A floor robot's mop roller is wetted from above while it turns. This part spreads the water along it.

Datum: the feed hole in the flat ABS ceiling; x across the roller, y along it, z up.
- The bar fixes permanently and watertight to the underside of that ceiling. Two pegs on the ceiling, 2 mm thick and 2 mm long, stand at (0, −145) and (−5, 0).
- Roller: 46 mm in diameter, axis at x = 6, z = −33, from y = −171 to 9.
- Room: x from −15 to 5, y from −160 to 10. Stay clear of the roller.
- Water arrives in pulses of 150 ml/min at about 0.1 bar.
- Wet points no more than 12 mm apart, the last within 18 mm of each end. All must start together and give the same amount.
- Clean tap water, room temperature.
- Yearly number: 300,000.

A single channel with holes along it would wet the near end first. Here the channel forks four times into 16 branches, and every drop travels the same 166 mm. The 16 holes are 10 mm apart, and the last ones lie 15 mm from the roller's ends.

The channels are open grooves in the bar's top face, 1.5 × 1.5 mm from the feed to the first fork and 1 × 1 mm after it. The ceiling closes them when the bar is welded on, so no cores are needed. ABS welds to the ABS ceiling. An ultrasonic weld needs a ridge to melt; on a flat face the grooves might leak into each other. So a ridge 0.3 mm high, 0.4 mm wide at its foot and 0.1 mm at its crest, runs along both sides of every groove, round the groove's end at each of the 16 holes and round the feed. Neighbouring grooves share one ridge, because the land between them is only 1.4 mm wide, and 1.15 mm beside the first groove. The bar is 2.5 mm thick, which leaves 1 mm under the first groove and 1.5 mm under the others, and a two-part mould forms it in one pull. The hole at (−5, 0) fits its peg with 0.15 mm of play. Lengthwise that would be too little for the other peg: over 145 mm, a scatter of 0.1% in the shrinkage of each part adds up to 0.29 mm, and the pegs might not enter. So the hole at (0, −145) is a slot, 2.15 mm wide and 3.2 mm long in y.

Each 0.8 mm hole passes 150 / 16 = 9.4 ml/min. The groove from the feed to the first fork carries the full flow, so it is the largest. At 1 × 1 mm the water would move at 2.5 m/s in it, and friction in the channels would take about 0.08 bar. The entry, the corner after the first run and the first fork would each take about one velocity head, 0.03 bar, and the later bends 0.02 bar together. That makes about 0.19 bar, nearly twice what there is. At 1.5 × 1.5 mm the water moves at 1.1 m/s there. Friction takes about 0.03 bar and the entry and bends 0.04 bar, 0.07 bar in all. Flow and even starting have to be tested.

The model, in build123d:

```python
"""Nozzle bar. The ceiling closes its channels. Water comes in pulses of 150 ml/min, which are meant to start all 16 nozzles.
The brief's datum, the feed hole in the ceiling, lies at (-104, -5, 56) here; the axes point the same way."""

import math
from build123d import *

THIN = 2.0  # thickness of the ceiling
DRAFT = 1.0
PEG_D = 2
PEG_PLAY = 0.15
MOP_TOP = 58
ROLLER_Y = (-176, 4)
FEED_AT = (-104, -5)
NOZZLE_FORKS, NOZZLE_PITCH, NOZZLE_D, LANE_PITCH, LANE_W = 4, 10, 0.8, 2.4, 1
NOZZLE_BAR, NOZZLE_T, NOZZLE_PEGS = (-116.5, -101, -164.5, -1), 2.5, [(-104, -150), (-109, -5)]
MAIN_W = 1.5  # width and depth of the groove from the feed to the first fork, which carries the full flow
PEG_SLOT = 3.2  # length of the first peg's hole, which takes up the scatter of the shrinkage
RIDGE_W, RIDGE_H, RIDGE_DRAFT = 0.4, 0.3, 25  # ridges for the ultrasonic weld


def poly(*points, r=0):
    turn = sum(a[0] * b[1] - b[0] * a[1] for a, b in zip(points, [*points[1:], points[0]]))
    face = Face(Wire.make_polygon(points if turn > 0 else points[::-1]))
    return face.fillet_2d(r, face.vertices()) if r else face


def rect(x0, x1, y0, y1, r=0):
    return poly((x0, y0), (x1, y0), (x1, y1), (x0, y1), r=r)


def grown(box, by):
    return box[0] - by, box[1] + by, box[2] - by, box[3] + by


def disc(d, x=0, y=0):
    return Face(Wire.make_circle(d / 2, Plane((x, y, 0))))


def discs(d, points):
    return [disc(d, x, y) for x, y in points]


def prism(face, start, end, draft=DRAFT, along="z", r=0):
    """The outline, full size at `start`, drawn to `end`, narrowing by the draft and rounded there by `r`. Along x it is (y, z), along y it is (x, z)."""
    plane, start, end = {"z": (Plane.XY, start, end), "x": (Plane.YZ, start, end), "y": (Plane.XZ, -start, -end)}[along]
    solid = Solid.extrude(face, (0, 0, end - start))
    if draft:
        sides = [f for f in solid.faces() if f.geom_type != GeomType.PLANE or abs(f.normal_at().Z) < 0.5]
        solid = solid.draft(sides, Plane.XY, math.copysign(1, end - start) * draft)
    if r:
        solid = solid.fillet(r, solid.faces().sort_by(Axis.Z)[-1 if end > start else 0].edges())
    return solid.moved(plane.location * Location((0, 0, start)))


def pad(faces, start, end, draft=DRAFT, along="z", mode=Mode.ADD, r=0):
    add([prism(face, start, end, draft, along, r) for face in (faces if isinstance(faces, list) else [faces])], mode=mode)


def pocket(faces, start, end, draft=DRAFT, along="z", r=0):
    pad(faces, start, end, draft, along, Mode.SUBTRACT, r)


def holes(d, points, start, end, along="z"):
    pocket(discs(d, points), start, end, 0, along)


def nozzle_lanes():
    """The runs of a channel that forks again and again, so that each nozzle has the same length of it, and the nozzles' places."""
    x, ends = FEED_AT[0], [sum(ROLLER_Y) / 2]
    runs = [(x, x, ends[0], FEED_AT[1])]
    for fork in range(NOZZLE_FORKS):
        reach, lane = NOZZLE_PITCH * 2 ** (NOZZLE_FORKS - fork - 2), x - LANE_PITCH
        runs += [run for y in ends for run in ((lane, x, y, y), (lane, lane, y - reach, y + reach))]
        x, ends = lane, [y + side * reach for y in ends for side in (-1, 1)]
    return runs, [(x, y) for y in ends]


top, (runs, nozzles) = MOP_TOP - THIN, nozzle_lanes()
(x, y), home = NOZZLE_PEGS
fit, near = PEG_D + PEG_PLAY, (LANE_PITCH - RIDGE_W) / 2  # `near` is from a groove's middle line to its ridge
feed = grown((FEED_AT[0], FEED_AT[0], FEED_AT[1], FEED_AT[1]), 0.5)
with BuildPart() as bar:
    pad(rect(*NOZZLE_BAR, 2), top, top - NOZZLE_T)
    # ridges round all grooves, one between neighbours; they stand above the ceiling's face until the weld melts them
    pad([rect(*grown(run, near + RIDGE_W)) for run in [*runs, feed]], top, top + RIDGE_H, RIDGE_DRAFT)
    pocket([rect(*grown(run, near)) for run in [*runs, feed]], top, top + RIDGE_H, -RIDGE_DRAFT)
    # the first two runs lead from the feed to the first fork
    pocket([rect(*grown(run, LANE_W / 2)) for run in runs[2:]], top, top - LANE_W, 0)
    pocket([rect(*grown(run, MAIN_W / 2)) for run in runs[:2]] + [disc(2.4, *FEED_AT)], top, top - MAIN_W, 0)
    holes(NOZZLE_D, nozzles, top, top - NOZZLE_T)
    holes(fit, [home], top, top - NOZZLE_T)
    pocket(rect(x - fit / 2, x + fit / 2, y - PEG_SLOT / 2, y + PEG_SLOT / 2, PEG_D / 2), top, top - NOZZLE_T, 0)

result = bar.part
```
